A person who wants to halt a robotic mower slaps this bar, anywhere along it, and a switch beneath must open. The bar sits in a well 115.2 × 40.2 mm with cut corners, whose floor is the datum; the surrounding panel is at 6 mm. Guides of 8.5 mm bore stand 44 mm to each side of the middle and end at -10.5 mm. A spring round each guide's axis, 11.2 mm outside and 9.6 inside, sits at 2 mm and needs 12.1 mm of length at rest. The switch's plunger, 9 mm across, is in the middle with its top at 6.65 mm; it opens after 0.8 mm and must not be pushed beyond 4.5. Presses reach 200 N, outdoors. The mower has one, so 30,000 are made a year.

The bar must work from its ends and must spare the switch. I mould it in red ASA as a hollow cap with 2.4 mm walls, open below. Along the bevel round the top the wall thickens to 3.4 mm.

At rest its foot stands 4 mm over the floor and its top 10.5 mm above the panel. A cross under the middle waits 0.3 mm over the plunger, so the switch opens after 1.1 mm. When the foot lands, the plunger has gone 3.7 mm of its 4.5, and the well carries the 200 N.

Two legs, 7.8 mm across at the tip, run in the guides inside the springs. A press at the very end tips the bar about its far leg. The middle then still moves 4 × 44 / 101 = 1.7 mm, enough to open the switch.

The legs are cored for screws from below, whose washers keep the bar captive. The core also thins the plastic under the visible top, but each leg's wall is still 2.8 mm where it meets the 2.4 mm top, so a faint sunken ring may show over each leg.

The part in CadQuery (millimetres):

```python
"""Stop bar. Heights count from the ground: the well's floor, the brief's datum, lies at z = 238.5. x and y count from the bar's middle."""

import math
import cadquery as cq

LEAST_DRAFT = 0.6
BOSS_D = 8
PILOT_D = 3.2
PANEL_Z = 244.5
STOP_L = 39
STOP_W = 114
STOP_CORNER = 6.5
STOP_ROUNDING = 4.5
STOP_TOP = 255
STOP_WALL = 2.4
STOP_FLOOR = 238.5
STOP_TRAVEL = 4
STOP_LEGS = [(0, -44), (0, 44)]
STOP_LEG_END = 228
SWITCH_Z = STOP_FLOOR + 0.65
PLUNGER_H = 6
PLUNGER_GAP = 0.3


def slope(degrees):
    return math.tan(math.radians(degrees))


def plan(z, inset):
    """A level sketch of the bar at height z, moved inward by inset."""
    x, y = STOP_L / 2 - inset, STOP_W / 2 - inset
    corner = STOP_CORNER - inset * (2 - math.sqrt(2))
    points = [
        (x, corner - y),
        (x, y - corner),
        (x - corner, y),
        (corner - x, y),
        (-x, y - corner),
        (-x, corner - y),
        (corner - x, -y),
        (x - corner, -y),
    ]
    sketch = cq.Sketch().polygon(points + points[:1]).vertices().fillet(max(STOP_ROUNDING - inset, 0.3))
    return sketch.moved(cq.Location(cq.Vector(0, 0, z)))


def peg(at, d, start, end, draft):
    """A round peg, d across at height start and narrowing toward height end."""
    length = end - start
    return cq.Solid.makeCone(d / 2, d / 2 - length * slope(draft), length, cq.Vector(*at, start))


def stop_bar_form(inset):
    foot = STOP_FLOOR + STOP_TRAVEL
    levels = ((foot, inset - 0.1), (PANEL_Z + 0.5, inset), (STOP_TOP - 1.2 - inset, inset + 2.4), (STOP_TOP - inset, inset + 3.8))
    return cq.Workplane("XY").placeSketch(*[plan(z, moved) for z, moved in levels]).loft(ruled=True)


bar = stop_bar_form(0).cut(stop_bar_form(STOP_WALL))

# guide legs
for at in STOP_LEGS:
    bar = bar.union(peg(at, BOSS_D - 0.2, STOP_LEG_END, STOP_TOP - 1, -LEAST_DRAFT))
    bar = bar.cut(peg(at, PILOT_D, STOP_LEG_END, STOP_TOP - STOP_WALL, LEAST_DRAFT))

# the cross that presses the switch
cross_z = SWITCH_Z + PLUNGER_H + PLUNGER_GAP
cross_h = STOP_TOP - 1 - cross_z
growth = 2 * cross_h * slope(LEAST_DRAFT)
rib = (
    cq.Workplane("XY")
    .workplane(offset=cross_z)
    .rect(9, 1.4)
    .workplane(offset=cross_h)
    .rect(9 + growth, 1.4 + growth)
    .loft(ruled=True)
)
bar = bar.union(rib).union(rib.rotate((0, 0, 0), (0, 0, 1), 90))

result = bar
```
